- Lid over the front half of a shelf-lifting robot, removed for service. Datum: vehicle centre on the floor, x ahead, z up.
- Lies on a ledge at z = 177, in a recess 24 inside the body's 936 x 636 outline; flush at z = 180 round its edge. A second lid meets it at x = 0.
- Covers a motor, 80 square, centred at x = 288, top at z = 198.
- A rising frame passes through: 170 either side up to x = 201, then a nose that narrows from 88 either side to 50 at its end, x = 231.
- Overhead when lowered: a guard at z = 218 within 204 of the centre, and a plate at z = 243. The lid must come off under them.
- Fixing points: M4 post tops at (122, ±260), z = 207; ledge at (365, ±238), over M5 posts, and at (432, 0), for a 4.2 mm tapping screw.
- Wheel tunnels: radius 105 about the axle at z = 90, beyond y = ±262. A trim ring round each reaches radius 119 beyond y = ±291.
- Antenna with a 12 mm stud at (395, -110).
- Hands and dropped goods; 2,000 a year.

Motor and guard leave a narrow band for the roof: above 198 mm in front, below 218 mm near the centre. I raise a hump to 214 mm from a flat brim, with sides leaning 8 degrees and a 12 mm edge radius. A shallow scoop lowers its middle to 204 mm, where the 3 mm wall still clears the motor by 3 mm.

Such a shape with sunk screw seats is an injection moulding. PC-ABS stands dropped goods, and inside corners get a 1.5 mm radius, half the wall.

The opening for the rising frame is 356 mm wide up to x = 208, then 164 mm to x = 238, about 7 mm clear at its sides and nose. Round cut-outs of 107 mm radius clear the wheel tunnels.

The two side screws sit in shallow wells at z = 210, on top of their posts. Their heads stay below the hump, and a key still fits under the lowered plate. Two more screws and one at the nose hold the brim. The antenna's hole is 12.2 mm.

CAD program (FreeCAD, mm):

```python
"""Front deck."""

import math
import FreeCAD as App
import Part
from FreeCAD import Vector

HALF_L, HALF_W = 468, 318  # half the body's outline
CORNER_R, END_R = 150, 850
WALL = 3
SEAM = 0.5
INSIDE_R = WALL / 2
DECK_Z = 180
RIM = 24
HUMP_Z, HUMP_HALF, HUMP_EDGE_R, HUMP_DRAFT = 214, 290, 12, 8
HUMP_FRONT = 342
SCOOP_Z, SCOOP_R = 204, 1000
SIDE_SCREW = (122, 260)
FRONT_SCREW = (365, 238)
SIDE_POST = 30  # the side screws sit high on posts, where a key reaches them under the lowered plate
NOSE_SCREW = (432, 0)
ARCH_BORE = 102
ANTENNA_AT = (395, -110)
CLEAR = {3: 3.4, 4: 4.5, 5: 5.5, 6: 6.6, 8: 9}  # ISO 273 clearance holes
WHEEL_R = 90
SIDES = (1, -1)


def both_sides(points):
    return [(x, s * y) for x, y in points for s in SIDES]


def mirrored(half):
    """All corners of a symmetric outline, from those on its +y side."""
    return [(x, -y, *r) for x, y, *r in half] + half[::-1]


def outline(points, z, inset=0):
    """A wire at height z through corners (x, y) or (x, y, radius); an inset needs all corners round."""
    corners = [Vector(p[0], p[1], z) for p in points]
    stops = []
    for i, corner in enumerate(corners):
        if len(points[i]) == 2:
            stops.append([corner])
            continue
        r = points[i][2]
        before = (corners[i - 1] - corner).normalize()
        after = (corners[(i + 1) % len(corners)] - corner).normalize()
        inward = (before + after).normalize()
        angle = before.getAngle(after) / 2
        centre = corner + inward * (r / math.sin(angle))
        length = r / math.tan(angle)
        arc = (corner + before * length, centre - inward * r, corner + after * length)
        stops.append([centre + (p - centre) * ((r - inset) / r) for p in arc])
    edges = []
    for i, stop in enumerate(stops):
        if len(stop) == 3:
            edges.append(Part.Arc(*stop).toShape())
        start, end = stop[-1], stops[(i + 1) % len(stops)][0]
        if start.distanceToPoint(end) > 1e-6:
            edges.append(Part.LineSegment(start, end).toShape())
    return Part.Wire(edges)


def plan(offset, z):
    """The body seen from above, grown by offset: straight sides, round corners and bowed ends."""
    turn = math.asin((HALF_W - CORNER_R) / (END_R - CORNER_R))
    cx = HALF_L - END_R + (END_R - CORNER_R) * math.cos(turn)
    cy, r = HALF_W - CORNER_R, CORNER_R + offset
    tx, ty = cx + r * math.cos(turn), cy + r * math.sin(turn)
    middle = (turn + math.pi / 2) / 2
    mx, my = cx + r * math.cos(middle), cy + r * math.sin(middle)
    edges = []
    for s in SIDES:
        path = [(-cx, -cy - r), (cx, -cy - r), (mx, -my), (tx, -ty),
                (HALF_L + offset, 0), (tx, ty), (mx, my), (cx, cy + r)]
        p = [Vector(s * x, s * y, z) for x, y in path]
        edges += [
            Part.LineSegment(p[0], p[1]).toShape(),
            Part.Arc(p[1], p[2], p[3]).toShape(),
            Part.Arc(p[3], p[4], p[5]).toShape(),
            Part.Arc(p[5], p[6], p[7]).toShape(),
        ]
    return Part.Wire(edges)


def block(x0, x1, y0, y1, z0, z1):
    return Part.makeBox(abs(x1 - x0), abs(y1 - y0), abs(z1 - z0), Vector(min(x0, x1), min(y0, y1), min(z0, z1)))


def rods(points, d, start, end):
    """Upright cylinders of diameter d."""
    return [Part.makeCylinder(d / 2, end - start, Vector(x, y, start)) for x, y in points]


def hump(inset, foot, top):
    corners = mirrored([(-80, HUMP_HALF, 20), (140, HUMP_HALF, 200), (HUMP_FRONT, 135, 170)])
    lean = (top - foot) * math.tan(math.radians(HUMP_DRAFT))
    solid = Part.makeLoft([outline(corners, foot, inset), outline(corners, top, inset + lean)], True, True)
    return solid.makeFillet(HUMP_EDGE_R - inset, [e for e in solid.Edges if e.CenterOfMass.z > top - 0.01])


def deck_form(inset=0):
    """A deck's hump on its brim, or all that lies that deep under them, with the wells of the side screws."""
    foot, top, deck = DECK_Z - WALL - 1, HUMP_Z - inset, DECK_Z - inset
    form = hump(inset, foot, top)

    form = form.cut(Part.makeCylinder(SCOOP_R + inset, 500, Vector(-100, 0, SCOOP_Z + SCOOP_R), Vector(1, 0, 0)))
    scoop = [f for f in form.Faces if isinstance(f.Surface, Part.Cylinder) and f.Surface.Radius > SCOOP_R - 1][0]
    form = form.makeFillet(INSIDE_R + WALL - inset, scoop.Edges)

    form = form.fuse(block(-500, 500, -400, 400, foot - 1, deck) if inset else deck_brim()).removeSplitter()
    hump_foot = []
    for e in form.Edges:
        c = e.CenterOfMass
        if abs(c.z - deck) < 0.01 and abs(c.x) < HUMP_FRONT and abs(c.y) < HUMP_HALF:
            hump_foot.append(e)
    form = form.makeFillet(INSIDE_R + inset, hump_foot)

    seat, r = DECK_Z + SIDE_POST - inset, 6 + inset
    depth = HUMP_Z + 1 - seat
    seat_r = r - depth * math.tan(math.radians(2))
    form = form.cut([Part.makeCone(seat_r, r, depth, Vector(x, y, seat)) for x, y in both_sides([SIDE_SCREW])])
    # round the floor of each well, or the rim around each post underneath
    level = top if inset else seat
    rounded = []
    for e in form.Edges:
        c = e.CenterOfMass
        if abs(c.z - level) < 0.5 and math.hypot(c.x - SIDE_SCREW[0], abs(c.y) - SIDE_SCREW[1]) < r:
            rounded.append(e)
    return form.makeFillet(INSIDE_R, rounded)


def deck_brim():
    lean = WALL * math.tan(math.radians(2))
    return Part.makeLoft([plan(-RIM - SEAM, DECK_Z - WALL), plan(-RIM - SEAM - lean, DECK_Z)], True, True)


links, reach = 208, 238
part = deck_form().cut(deck_form(WALL))
part = part.cut(block(-500, SEAM / 2, -400, 400, 0, 300))

half = [(-9, 178), (links, 178, 16), (links, 82, 10), (reach, 82, 20)]  # the lift rises through this
part = part.cut(Part.Face(outline(mirrored(half), 170)).extrude(Vector(0, 0, 50)))

for s in SIDES:
    part = part.cut(Part.makeCylinder(ARCH_BORE + WALL + 2, 75, Vector(0, s * 255, WHEEL_R), Vector(0, s, 0)))
    part = part.cut(block(0, 84, s * (HUMP_HALF + 0.5), s * 330, 170, 190))

holes = []
for point, size in ((SIDE_SCREW, 4), (FRONT_SCREW, 5)):
    holes += rods(both_sides([point]), CLEAR[size], 170, HUMP_Z)
holes += rods([ANTENNA_AT], 12.2, 170, 190) + rods([NOSE_SCREW], CLEAR[4], 170, 190)
part = part.cut(holes)

result = part.removeSplitter()
Part.show(result)
```
